- Holds a bundle of wires and air hoses inside a robot arm, at one end of the stretch that twists with a joint.
- Seat: a flat metal face with one M4 screw, its head up to 7.6 mm across. Datum: the screw's centre on that face.
- Bundle: up to 13 mm thick, held by a cable tie 4.8 mm wide, which is threaded after the clamp is fitted. The bundle's tie point is 16 mm from the screw.
- Pull: 20 N away from the seat.
- Inside a closed cover, with some grease.
- 2,400 a year.

The tie has to pass under whatever holds the bundle, so a flat strip won't do. I crank it: the foot lies on the seat, and the tongue stands 6.1 mm clear, which lets a fitter thread the tie afterwards.

It is a strip of DC01, 9 mm wide and 1.5 thick, laser cut, bent twice, tumbled and zinc plated. The inner bend radius equals the thickness. The riser starts 6.5 mm from the screw, and its bend leaves the foot flat to 5 mm, clear of the 3.8 mm radius of the head.

Two notches, 5 mm long and 1.5 deep, stop the tie from sliding along the tongue. At 20 N the foot bends most at the edge of the head: 20 × 12.2 / 3.33 = 73 MPa, which mild steel bears. Only the tightened screw keeps the clamp from turning.

The bundle twists over the tongue's tip, where edges as sharp as the laser leaves them would chafe the wires and hoses. So all edges are rounded to 0.3 mm or more, by tumbling ahead of the zinc. The program draws this along the strip's upper edges and the tip, under the bundle, and leaves it out in the notches, at the hole and below.

CAD program (build123d, mm):

```python
"""Harness clamp. A cranked steel tongue; a tie holds the harness in its notches"""

from build123d import *

def grid(xs, ys):
    return [(x, y) for x in xs for y in ys]


CLEARANCE = {2.5: 2.9, 3: 3.4, 4: 4.5, 5: 5.5, 6: 6.6, 8: 9}
CLAMP_W, CLAMP_T, CLAMP_H, CLAMP_RISER, CLAMP_TIE, CLAMP_L = 9, 1.5, 7.6, 6.5, 16, 22
TIE_NOTCH = (5, 3)
EDGE = 0.3  # tumbling rounds all edges; only those along the bundle are drawn so

t, x, h = CLAMP_T, CLAMP_RISER, CLAMP_H
with BuildPart() as clamp:
    with BuildSketch(Plane.XZ) as crank:
        Polygon((-CLAMP_W / 2, 0), (x + t, 0), (x + t, h - t), (CLAMP_L, h - t), (CLAMP_L, h), (x, h), (x, t), (-CLAMP_W / 2, t), align=None)
        for corner, radius in (((x + t, 0), 2 * t), ((x, t), t), ((x + t, h - t), t), ((x, h), 2 * t)):
            fillet(crank.vertices().sort_by_distance((*corner, 0))[0], radius)
    extrude(amount=CLAMP_W / 2, both=True)
    fillet(clamp.faces().sort_by(Axis.Z)[-1].edges().sort_by(Axis.X)[1:], EDGE)  # the first edge is where the bend runs out
    with BuildSketch():
        Circle(CLEARANCE[4] / 2)
        with Locations(*grid((CLAMP_TIE,), (-CLAMP_W / 2, CLAMP_W / 2))):
            Rectangle(*TIE_NOTCH)
    extrude(amount=h, mode=Mode.SUBTRACT)

result = clamp.part
```
